- Carries a drone's flight controller and two radios above its power board, inside the closed body. Datum: body centre, x and y level.
- Stands on four M3 standoffs at (±50, ±29) mm.
- Flight controller: 84 × 44 mm, centred, 75 g. Receiver: 36 × 17 mm at (−30, −50). Telemetry radio: 44 × 17 mm at (28, −50). All are taped down.
- Leads up to 4 mm thick leave the controller's two long sides and must drop into the space below.
- Room: six arm tubes end 93 mm from the centre, one every 60°, with leads bending into them.
- Vibration, and 3 g on landing.
- 500 a year.

The units weigh about 120 g together, so layout matters more than strength. A flat 1.5 mm sheet of 5052 does the job. Laser cutting needs no tool, which suits 500 a year.

The plate measures 130 × 120 mm, just enough to carry the radios' outer edge at y = −58.5. Corners of 22 mm radius keep it within 80 mm of the centre, so at least 13 mm stay free before the tube ends.

Two slots pass the leads. The rear one is 60 × 10 mm at y = 41. The front one is 40 × 8 mm at y = −36, in the 19.5 mm strip between controller and radios. Tumbling takes off the cut edges that would chafe the leads, and anodising follows. Four 3.4 mm holes take the standoff screws.

The part in build123d (millimetres):

```python
"""Avionics plate."""

from build123d import *

M3_HOLE = 3.4
BOARD_POSTS = [(x, y) for x in (-50, 50) for y in (-29, 29)]
SHELF_T = 1.5
SHELF_L = 130
SHELF_W = 120
CUT = Mode.SUBTRACT
SHELF_PORTS = [(0, 41, 60, 10), (0, -36, 40, 8)]  # x, y, length, width

with BuildPart() as plate:
    with BuildSketch():
        RectangleRounded(SHELF_L, SHELF_W, 22)
        with Locations(*BOARD_POSTS):
            Circle(M3_HOLE / 2, mode=CUT)
        for x, y, length, width in SHELF_PORTS:
            with Locations((x, y)):
                SlotOverall(length, width, mode=CUT)
    extrude(amount=SHELF_T)

result = plate.part
```
